The long link between a robot's shoulder and elbow carries a bending moment that peaks at 450 N m at the shoulder and 215 N m at the elbow, and six loose leads run through it. Measured from the shoulder end's mounting face, a collar offers a 113.5 mm bore from z 12.5 to 64.5, and its thin outer edge there is 115 mm across; from the elbow, a ring offers a 109.6 mm lap from z 421.5 to 446.5, where its 113.5 mm brim begins. Each lap has six radial holes of 3.1 mm, at z 23.5 and z 442.5, and an elastic band covers everything beyond z 439.5 on a 113.5 mm seat; 1,000 links a year must be light and stiff.

Bending asks for metal far from the axis, so I take drawn 6061-T6 tube, 115 mm across with a 3 mm wall, and machine only its ends. It is 433.5 mm long.

The shoulder end is turned to 113.3 mm, which leaves 0.1 mm of epoxy all round, and its step butts against the collar's edge. The elbow end is bored to 109.8 mm for the same bond line. Its outside is turned to 113.5 mm for the band.

The most stressed wall, 2.15 mm at the shoulder, sees 22 MPa at 450 N m, before the pin holes' stress rise. The 51.5 mm lap there carries the moment at about 0.9 MPa of shear. Six 3.1 mm holes at each end take pins, which lock the epoxy.

CAD program (FreeCAD, mm):

```python
"""Upper tube."""

import FreeCAD as App
import Part
from FreeCAD import Vector

UPPER_ARM = 615
SHOULDER_OFFSET = 178
LEAD = 0.5  # lead-in chamfers
LAP_BOND = 0.2
BAND_STEP = 1.5


class Size:
    """One size of joint: its named sizes, and the stations along its axis that follow from them."""

    def __init__(j, face, seam, band_w, neck_d):
        j.face, j.seam, j.band_w, j.neck_d = face, seam, band_w, neck_d
        j.z_socket = -j.face - j.seam  # the shoulder of the link that the output carries
        j.band_d = j.neck_d + BAND_STEP


LARGE = Size(face=76.5, seam=13, band_w=26.5, neck_d=146)
MEDIUM = Size(face=63, seam=11, band_w=19, neck_d=112)
LARGE_PORT, MEDIUM_PORT = SHOULDER_OFFSET + LARGE.z_socket, 68


class Tube:
    """A link along z from the shoulder of the socket that takes its wide end: a drawn tube, turned at both ends, and bonded into a flared collar and over an end ring."""

    def __init__(self, wide, narrow, length, d, bore, flare):
        self.wide, self.narrow, self.length, self.d, self.bore = wide, narrow, length, d, bore
        self.z_flare, self.end, self.seat = wide.band_w + flare, length - narrow.seam - RING_BRIM, d - 2 * FEATHER
        self.lap_bore = bore + 2 * LAP_STOCK


RING_BRIM = 1
RING_LAP = 25
FEATHER = 0.75
LAP_STOCK = 0.4  # bored out of the drawn tube for an end ring, in one chucking with the band's seat
PIN_IN = 3
PIN_HOLE = 3.1
PIN_ANGLES = range(0, 360, 60)
UPPER_TUBE = Tube(LARGE, MEDIUM, UPPER_ARM - LARGE_PORT - MEDIUM_PORT, d=115, bore=109, flare=38)


def chamfered(corners):
    """The corners (d, z) or (d, z, chamfer) of a half section, as points in the XZ plane."""
    plain, points = [Vector(c[0] / 2, 0, c[1]) for c in corners], []
    for k, corner in enumerate(corners):
        ways = [plain[k - 1], plain[(k + 1) % len(plain)]] if len(corner) > 2 else []
        points += [plain[k] + (way - plain[k]).normalize() * corner[2] for way in ways] or [plain[k]]
    return points


def section(corners):
    """A half section in the XZ plane, to revolve about Z."""
    points = chamfered(corners)
    return Part.Face(Part.makePolygon(points + points[:1]))


def round_about(angles, shape):
    """Copies of the shape, turned round Z."""
    return [shape.rotated(Vector(0, 0, 0), Vector(0, 0, 1), a) for a in angles]


def pin_holes(j, d, depth, z=0, way=1):
    """The pin holes of a lap on the diameter d, for a socket whose shoulder lies at z and that opens this way."""
    start = Vector(d / 2 - depth / 2, 0, z + way * (j.band_w - PIN_IN))
    return round_about(PIN_ANGLES, Part.makeCylinder(PIN_HOLE / 2, depth, start, Vector(1, 0, 0)))


def tube_section(t):
    n, seat, z_lap = t.narrow, t.seat - LAP_BOND, t.end - RING_LAP - 1
    return [(t.bore, t.wide.seam), (seat, t.wide.seam, LEAD), (seat, t.z_flare), (t.d, t.z_flare), (t.d, t.length - n.band_w), (n.band_d, t.length - n.band_w), (n.band_d, t.end),
            (t.lap_bore, t.end, 0.3), (t.lap_bore, z_lap), (t.bore, z_lap - LAP_STOCK)]


def tube_pins(t):
    depth = t.d - t.bore
    return pin_holes(t.wide, t.seat - LAP_BOND, depth) + pin_holes(t.narrow, t.narrow.band_d, depth, t.length, -1)


def make_tube(t):
    tube = section(tube_section(t)).revolve(Vector(0, 0, 0), Vector(0, 0, 1), 360)
    return tube.cut(tube_pins(t))


result = make_tube(UPPER_TUBE)
Part.show(result)
```
